Job: locate a 10 kg battery on the flat steel floor of a small automatic vehicle. It is lowered in by hand from above, through a hatch, so it must find its place without tools.

Datum is the floor under the battery's middle; y runs to the rear. The battery is 230 across the vehicle, 150 along y and 215 high, and stands on two rubber strips, 3 thick and 210 x 40, at 45 in front and behind. A strap over the top holds it down and also sideways. The strap's feet come down at y = 29, 40 wide, reaching 142 to each side. They share M5 screws with this part: at 132 to each side, y = 19 and 39.

Emergency stops push the battery along y with up to 60 N. 120 a year.

The strap already holds the battery down and sideways, so the tray only has to stop it along the direction of travel. That leaves a simple channel: a floor with a rim at front and rear, and open ends.

It is laser-cut from 2 mm galvanised DX51D and folded twice, and needs no paint. The rims are 153 apart inside, 1.5 of play on each side of the battery, so it drops in by hand. They are 20 high. With 2 of sheet and 3 of rubber below, they overlap the battery by 15. A push of 60 N near the top of a rim gives about 7 MPa.

Two ears, 40 wide, run out to 142 under the strap's feet. Four 5.5 mm holes let the strap's own screws clamp the tray as well. But these are out whenever the battery is lowered in, and with them alone the tray could then slide on the floor, while its holes allow only 0.25 each way around the screws. So it has two 4.5 mm holes at y = 0, 80 to each side, for M4 x 6 button-head screws into the floor, which stay in when the strap comes off. Their heads are 2.2 high and lie between the rubber strips, 0.8 below the battery. Their own play of 0.25 could turn the tray by 0.4 at the strap's holes, so they are tightened while the strap's screws stand in place. The floor's designer is asked for the two M4 threads, through its 5 mm of steel.

CAD program (CadQuery, mm):

```python
"""Battery tray."""

import cadquery as cq

SHEET_T = 2
BATTERY, BATTERY_Y, TRAY_H, STRAP_W, STRAP_FOOT_X, STRAP_SCREW_X, STRAP_Y = (230, 150, 215), 137, 20, 40, 142, 132, 166
BATTERY_PLAY = 3
TRAY_SCREW_X = 80  # two low screws hold the tray while the strap is off
CLEAR = {3: 3.4, 4: 4.5, 5: 5.5, 6: 6.6, 8: 9, 10: 11}
SIDES = (1, -1)
UP = (True, True, False)


def grid(pitch, centre=(0, 0)):
    return [(centre[0] + i * pitch[0] / 2, centre[1] + j * pitch[1] / 2) for i in SIDES for j in SIDES]


def block(width, height, radius):
    """A block as long as the battery, with its two long bottom edges rounded."""
    return cq.Workplane("XY").box(BATTERY[0], width, height, centered=UP).edges("|X and <Z").fillet(radius)


STRAP_SPOTS = grid((2 * STRAP_SCREW_X, STRAP_W / 2), (0, STRAP_Y))

y, t = (BATTERY[1] + BATTERY_PLAY + SHEET_T) / 2, SHEET_T
ears = (
    cq.Workplane("XY", origin=(0, STRAP_Y - BATTERY_Y, 0))
    .box(2 * STRAP_FOOT_X, STRAP_W, t, centered=UP)  # ears under the strap's feet
)
strap_holes = (
    cq.Workplane("XY")
    .pushPoints([(x, y - BATTERY_Y) for x, y in STRAP_SPOTS])
    .circle(CLEAR[5] / 2)
    .extrude(t)
)
tray_holes = (
    cq.Workplane("XY")
    .pushPoints([(s * TRAY_SCREW_X, 0) for s in SIDES])
    .circle(CLEAR[4] / 2)  # between the rubber strips
    .extrude(t)
)
tray = (
    block(2 * y + t, TRAY_H, 2 * t)
    .cut(block(2 * y - t, TRAY_H - t, t).translate((0, 0, t)))
    .union(ears)
    .cut(strap_holes)
    .cut(tray_holes)
)

result = tray
```
